Four posts hang a gas sampler of up to 1.5 kg below the carrier plate of a drone. The carrier's underside and the top of the sampler's hanger plate are 74.9 mm apart, and each post stands square between them. An M3 × 10 screw comes through each plate, both about 3 mm thick, and reaches 7 mm into the post. At three times the sampler's weight, each post takes 11 N along its length, and it should bear the same sideways. The posts hang in salt air and exhaust gas; 800 are wanted a year.

The pull is trivial for any metal rod, so the thread and the sideways load decide the diameter. Quarter-inch bar, 6.35 mm, leaves 1.7 mm of wall round an M3 thread and can be used at its stock size.

With both ends held, 11 N sideways bends each end with 11 × 37.5 = 410 N mm. On the threaded section, about 24 mm³, that is 17 MPa. 6061-T6 is ample, and it stands salt air bare, though exhaust gas will dull it.

Each end is faced, drilled and tapped on a lathe. The thread is 8.5 mm deep, so a 7 mm screw end never bottoms before the plate is tight. Length matters more than diameter here: four unequal posts would tilt the sampler and strain the plates, so both faces are turned to length.

The model, in build123d:

```python
"""Payload post."""

from build123d import *

HUB_Z, HUB_GAP, PLATE_T = 362, 36, 3
HUB_FLOOR = HUB_Z - HUB_GAP / 2
HUB_UNDER = HUB_FLOOR - PLATE_T
TAP_DRILL = {3: 2.5, 4: 3.3, 5: 4.2, 6: 5.0, 8: 6.8}
POST_D, POST_TAP = 6.35, 7
CROSS_H = 7
CROSS_GAP = 2
SHEET_T = 3.04
ISOLATOR_Z = HUB_UNDER - 2 * CROSS_H - CROSS_GAP - SHEET_T
COLLAR_H = 19
TOAD_T = 6
HANGER_Z = ISOLATOR_Z - COLLAR_H - TOAD_T - SHEET_T
BOX = (84, 190, 80)
BOX_Z = 176
BOX_TOP = BOX_Z + BOX[2] / 2
PAYLOAD_POST_L = HANGER_Z - BOX_TOP - PLATE_T
DOWN = (Align.CENTER, Align.CENTER, Align.MAX)


def bore(d, depth, lead=0):
    """A hole downward from each current location, with a lead-in or countersink."""
    Cylinder(d / 2, depth, align=DOWN, mode=Mode.SUBTRACT)
    if lead:
        Cone(d / 2, d / 2 + lead, lead, align=DOWN, mode=Mode.SUBTRACT)


def tapped(d, depth):
    bore(d, depth)
    bore(TAP_DRILL[d], depth + 1)


length = PAYLOAD_POST_L
flats = False

with BuildPart() as p:
    with BuildSketch():
        if flats:
            RegularPolygon(POST_D / 2, 6, major_radius=False)
        else:
            Circle(POST_D / 2)
    extrude(amount=length)
    with Locations(Plane.XY.offset(length), Plane.XY.reverse()):
        tapped(3, POST_TAP + 1.5)

result = p.part
```
